This is the last gear of a toy rover's drive, and it turns the wheel axle.

Requirements, with z = 0 at the gear's back face:

- Axle: drawn steel hexagon, 2 mm across flats, its ends chamfered to 1.7 mm. The gear is pressed on at the factory until its front face stops on a sleeve's end, 4 mm in diameter, at z 3.
- Driving pinion: module 0.4, 8 teeth, 20°, profile shift +0.35, 7.25 mm away, spanning z −0.7 to 3.5. The reduction is 3.5 to 1.
- Case: 6.2 mm radius round the gear, walls 0.35 mm from its faces. Behind the back the wall steps away by another 0.3 mm within a radius of 4.7 mm.
- Torque: 11 mN m with the motor stalled; an estimated 70 mN m when a child pushes the running toy backward.
- About 53 rpm, no lubrication.

The backward push sizes this gear. With 28 teeth of module 0.4 the pitch radius is 5.6 mm, so 70 mN m puts 12.5 N on a tooth. The gear fills the full 3 mm up to the sleeve. I estimate 57 MPa at the tooth root; at 1.5 mm it would be 114 MPa, more than acetal bears. The roots are rounded by 0.15 mm for the same reason.

Acetal suits dry teeth, and the mould draws straight along the axis. The teeth are shifted in by 0.25 module against the pinion's outward shift, which brings the tips to a radius of 5.9 mm, inside the case.

The bore is a hexagon 1.95 mm across flats, 0.05 under the axle. The flats carry the torque and the press keeps the gear in place. The axle enters at the front, so the lead-in cone opens there, 2.4 mm wide at the face and narrowing at 45° until it meets the flats, 1.95 mm apart, at a depth of 0.225 mm. Without it the mouth would be sharp and 0.05 mm too small, and only the axle's own chamfer would guide it: its 1.7 mm end could stand no more than 0.125 mm off centre, where the cone allows 0.35 mm. The face round the cone still stops on the sleeve.

The gate sits in a pocket in the back, 1.8 mm wide and 0.3 mm deep, 3.8 mm from the axis. What is left of its stub turns within the wall's step.

The model, in build123d:

```python
"""Output gear."""

from functools import cache
from math import acos, cos, hypot, pi, radians, sin, tan
from build123d import *

DRAFT = 0.7
PRESS = 0.05
AXLE_AF = 2
MODULE, PINION_TEETH, WHEEL_TEETH, PRESSURE_ANGLE, BACKLASH = 0.4, 8, 28, 20, 0.04
PINION_FORM, WHEEL_FORM = (0.35, 0.95), (-0.25, 1)  # shift and addendum: contact ratio 1.3, and 1.0 with all play taken up
ROOT_R = 0.15
OUTPUT_W = 3  # 57 MPa at the root under the 70 mN m of a child who pushes the running rover backward
GATE_AT, GATE_POCKET_D, GATE_POCKET = (3.8, 0), 1.8, 0.3  # sinks the gate's stub in a gear's back
CUT = Mode.SUBTRACT


def outline(points, r=0):
    """A polygon with its corners rounded."""
    points = list(points)
    if sum(a[0] * b[1] - a[1] * b[0] for a, b in zip(points, points[1:] + points[:1])) < 0:
        points.reverse()
    with BuildSketch() as sketch:
        Polygon(*points, align=None)
        if r:
            fillet(sketch.vertices(), r)
    return sketch.sketch


def hexagon(across_flats):
    with BuildSketch() as sketch:
        RegularPolygon(across_flats / 2, 6, major_radius=False)
    return sketch.sketch


def pad(sketch, span, draft=DRAFT, plane=Plane.XY, mode=Mode.ADD):
    """Extrudes a sketch from span[0] to span[1]; it narrows on the way by the draft."""
    rise = span[1] - span[0]
    solid = Solid.extrude(sketch.face(), (0, 0, rise))
    if draft:
        walls = [face for face in solid.faces() if abs(face.normal_at().Z) < 0.5]
        solid = solid.draft(walls, Plane.XY if rise > 0 else -Plane.XY, draft)
    add(solid.moved(plane.offset(span[0]).location), mode=mode)


def turned(profile, at=(0, 0), plane=Plane.XY, mode=Mode.ADD):
    """Revolves points (radius, height) about the plane's normal."""
    solid = revolve(outline(profile).moved(Plane.XZ.location), Axis.Z, mode=Mode.PRIVATE)
    add(solid.moved(plane.location * Pos(*at)), mode=mode)


def boss(d, span, at=(0, 0), draft=DRAFT, lead=0, **how):
    """A round boss, peg or hole of diameter d at span[0], with a lead-in chamfer at its end."""
    start, end = span
    r = d / 2 - abs(end - start) * tan(radians(draft))
    tip = [(r, end - lead * (1 if end > start else -1)), (r - lead, end)] if lead else [(r, end)]
    turned([(0, start), (d / 2, start), *tip, (0, end)], at, **how)


def half_tooth(teeth, shift, r):
    """Half the angle that an involute tooth fills at radius r."""
    alpha = radians(PRESSURE_ANGLE)
    base = MODULE * teeth / 2 * cos(alpha)
    there = acos(min(base / r, 1))
    return (pi / 2 + 2 * shift * tan(alpha) - BACKLASH / 2 / MODULE) / teeth + tan(alpha) - alpha - tan(there) + there


@cache
def spur(teeth):
    """Pinions are shifted out and have a tooth on the y axis; wheels are shifted in and have a gap there."""
    pinion = teeth == PINION_TEETH
    (shift, addendum), pitch = PINION_FORM if pinion else WHEEL_FORM, MODULE * teeth / 2
    root, tip = pitch + MODULE * (shift - 1.25), pitch + MODULE * (shift + addendum)
    base = pitch * cos(radians(PRESSURE_ANGLE))
    spot = lambda r, angle: (r * cos(angle), r * sin(angle))
    edges = []
    for k in range(teeth):
        middle = pi / 2 + 2 * pi * (k + (0 if pinion else 0.5)) / teeth
        flank = lambda r, side: spot(r, middle + side * half_tooth(teeth, shift, r))
        for side in (-1, 1):
            edges += [Edge.make_line(flank(root, side), flank(base, side)), Edge.make_three_point_arc(*(flank(r, side) for r in (base, (base + tip) / 2, tip)))]
        edges.append(Edge.make_three_point_arc(flank(tip, -1), spot(tip, middle), flank(tip, 1)))
        edges.append(Edge.make_line(flank(root, 1), spot(root, middle + 2 * pi / teeth - half_tooth(teeth, shift, root))))
    face = Face(Wire.combine(edges)[0])
    face = face.fillet_2d(ROOT_R, [v for v in face.vertices() if hypot(v.X, v.Y) < root + 0.01])
    return face if face.normal_at().Z > 0 else -face


@cache
def make_output_gear():
    with BuildPart() as gear:
        pad(spur(WHEEL_TEETH), (0, OUTPUT_W), 0)
        pad(hexagon(AXLE_AF - PRESS), (0, OUTPUT_W), 0, mode=CUT)
        turned([(0, OUTPUT_W), (1.2, OUTPUT_W), (0.9, OUTPUT_W - 0.3), (0, OUTPUT_W - 0.3)], mode=CUT)  # the axle enters at the front
        boss(GATE_POCKET_D, (0, GATE_POCKET), GATE_AT, 30, mode=CUT)
    return gear.part


result = make_output_gear()
```
